A plate rack's front is closed by two slim door posts. This arm hinges one of them to the rack's lower bracket, limits its swing and houses its latch. Distances are from the hinge axis and from mid-height.
- Hinge: fixed 3 mm pin. A second fixed 3 mm pin, 25.5 mm forward, is there to stop against.
- Swing: 0 to 6.5° outward.
- Bracket: 40 mm high, outer face 6.7 mm outboard, ending 56 mm forward. Its slot is 20.2 mm high, with the floor 7.5 mm inboard. Flush with that floor, the bracket runs on to 77 mm forward.
- Door: inner face 2.5 mm inboard, front leg 80.5 mm forward; one M3 screw 74 mm forward, 11 mm above mid-height on both hands.
- Latch: 4 mm thick, 13.5 to 30.5 mm forward, from 4.5 mm inboard outward; slides 4 mm forward. It is kept by a 3 mm pin 27.5 mm forward, 5 mm outboard, fixed in this arm.
- Wiped with ethanol; 800 a year.

The arm is milled from 6061-T6, since it combines a hinge, a stop and a pocket that must agree with each other.

A 20 mm rib runs in the bracket's slot with 0.1 mm above and below, which sets the door's height. Outside, a 40 mm high skin, 2 mm thick, covers the bracket with a 0.8 mm gap. The skin's rear end moves inward about 0.6 mm as the door opens, so it needs that gap. The rib's rear corner has a 6 mm radius to clear the slot's floor.

The stop is a 6 mm hole round the fixed 3 mm pin. It allows 3 mm at 25.5 mm from the hinge, which is 6.7°: the 6.5° swing and about 0.1° of play at each end. It stops the door both ways.

The latch pocket is 4.4 mm high and 23 mm long, open to the outside. The hinge hole is 3.1 mm; the keeper's is a press fit. In front, a 4.5 mm thick neck fits inside the door's angle, with an M3 thread 11 mm above and another 11 mm below mid-height, so one part, turned over for the other side, serves both hands.

CAD program (OpenSCAD, mm):

```openscad
// Lower door arm.
// The origin is the rack's middle, at the arm's mid-height; x points outboard and y to the rear.
// The hinge axis, from which the brief measures, is at HINGE.

$fn = 96;

SNUG = 0.02;
RACK_H = 682;
WALL_T = 1.5;
SHAFT_Y = 43.2;
BRACKET_Z = [90, 646];
BRACKET_H = 40;
BRACKET_X = 87;
SLOT_FLOOR = 70;
DOOR_ARM_H = 20;
SKIN_T = 2;
LINK_Z = 631;
HINGE = [77.5, 37];
CATCH = [77.5, 11.5];
KEEPER = [82.5, 9.5];
PIN_D = 3;
DOOR_X = 76.5;
DOOR_L = 632;
DOOR_SCREW_Y = -37;
DOOR_Y = -SHAFT_Y - 0.3;  // inside of the door's front leg, 0.3 mm ahead of the plate shaft, so that no rising plate catches
DOOR_Z = RACK_H - DOOR_L / 2;
DOOR_SCREWS = [for (z = [2 * DOOR_Z - LINK_Z, LINK_Z]) [DOOR_SCREW_Y, z]];
NECK_X = [SLOT_FLOOR + 0.5, DOOR_X - WALL_T];  // the door arms end inside the door's angle
STOP_D = 6;
LATCH_T = 4;
LATCH_TRAVEL = 4;
LATCH_X = 73;
LATCH_NOSE = 6.5;
LATCH_L = 17;
eps = 0.01;

function xy(c) = [c[0], c[1]];
function unit(v) = v / norm(v);

// Points of a right-angled corner p, rounded by r, between its neighbours a and b.
function arc(a, p, b, r) =
    let (u = unit(a - p), v = unit(b - p), steps = $fn / 4)
    [for (i = [0:steps])
        let (t = 90 * i / steps)
        p + r * (u + v) - r * (v * cos(t) + u * sin(t))];

// A polygon with right-angled corners; a corner's third number is its radius.
module outline(corners) {
    n = len(corners);
    polygon([for (i = [0:n - 1])
        let (c = corners[i])
        each len(c) == 3
            ? arc(xy(corners[(i + n - 1) % n]), xy(c), xy(corners[(i + 1) % n]), c[2])
            : [c]]);
}

// A hole through the arm, along z.
module pin_hole(d, at) {
    translate(at)
        cylinder(d = d, h = DOOR_ARM_H + 2 * eps, center = true);
}

inner = NECK_X[0];
outer = NECK_X[1];
rear = HINGE[1] + 5;
face = BRACKET_X - SKIN_T;
front = [
    [inner, DOOR_Y + 0.1],
    [outer, DOOR_Y + 0.1, 2],
    [outer, -27, 5.5],
    [BRACKET_X, -27, 5],
    [BRACKET_X, rear, 1]
];

difference() {
    union() {
        linear_extrude(BRACKET_H, center = true)
            outline(concat(front, [[face, rear], [face, -20, 5.5], [inner, -20, 5.5]]));
        linear_extrude(DOOR_ARM_H, center = true)
            outline(concat(front, [[inner, rear, 6]]));
    }

    // the latch's pocket, under its button
    translate([LATCH_X - 0.2, LATCH_NOSE - LATCH_TRAVEL - 0.85, 0])
        rotate([90, 0, 90])
            linear_extrude(BRACKET_X - LATCH_X + 0.2 + eps)
                offset(r = 1.6) offset(delta = -1.6)
                    translate([0, -(LATCH_T + 0.4) / 2])
                        square([LATCH_L + LATCH_TRAVEL + 2, LATCH_T + 0.4]);

    pin_hole(PIN_D + 0.1, HINGE);
    pin_hole(PIN_D - SNUG, KEEPER);
    pin_hole(STOP_D, [CATCH[0] - (STOP_D - PIN_D - 0.1) / 2, CATCH[1]]);  // stops the door both ways

    // one for each hand
    for (s = [-1, 1])
        translate([inner - eps, DOOR_SCREW_Y, s * (DOOR_SCREWS[0][1] - BRACKET_Z[0])])
            rotate([0, 90, 0])
                cylinder(d = 3, h = outer - inner + 2 * eps);
}
```
